Operators swing a punch blade open and shut by this grip some 200 times a shift, often in gloves, with a pull of up to 50 N and now and then a 200 N lean. It screws on to an M8 stud that stands 20 mm out of a steel collar 15 mm across. Finished sheet-metal tubes are drawn off over it, so it has to stay within 22 mm diameter about the stud's axis; the yearly need is 100.

Tubes scrape over this part and hands hold it all day, so it should have no edges and should not mark the sheet. Black cast nylon is soft enough not to scratch steel, and at 100 a year it is turned from rod, since a mould would not be worth making.

The outline starts at 15 mm, level with the collar, so a tube sliding outward meets no step. It widens as a cone and runs tangentially into a ball end of 20.5 mm diameter, inside the 22 mm limit. The length is 45 mm.

The M8 thread is 22 mm deep, 2 mm more than the stud, so the grip tightens against the collar and not on the stud's end. That is over two diameters of thread, which suits a soft material, and the steel stud stiffens almost half the grip's length.

The part in build123d (millimetres):

```python
"""Handle grip."""

import math
from build123d import *

PITCH = {6: 1, 8: 1.25, 10: 1.5}  # ISO metric coarse threads
COLLAR_D = 15
GRIP_D, GRIP_L = 20.5, 45
STUD_D = 8
STUD_L = 20
STUD_THREAD = STUD_L + 2


def tapped_hole(d, depth):
    Hole(d / 2, depth)
    Hole(round(d - PITCH[d], 1) / 2, depth + 3 * PITCH[d])


def grip_tangent():
    """Radius and height at which the grip's cone runs into its ball end."""
    r, centre = GRIP_D / 2, GRIP_L - GRIP_D / 2
    flare = math.asin(r / math.hypot(COLLAR_D / 2, centre)) - math.atan2(COLLAR_D / 2, centre)
    return r * math.cos(flare), centre - r * math.sin(flare)


with BuildPart() as grip:
    with BuildSketch(Plane.XZ):
        with BuildLine():
            Polyline((0, GRIP_L), (0, 0), (COLLAR_D / 2, 0), grip_tangent())
            RadiusArc(grip_tangent(), (0, GRIP_L), -GRIP_D / 2)
        make_face()
    revolve(axis=Axis.Z)
    with Locations(Plane.YX):
        tapped_hole(STUD_D, STUD_THREAD)

result = grip.part
```
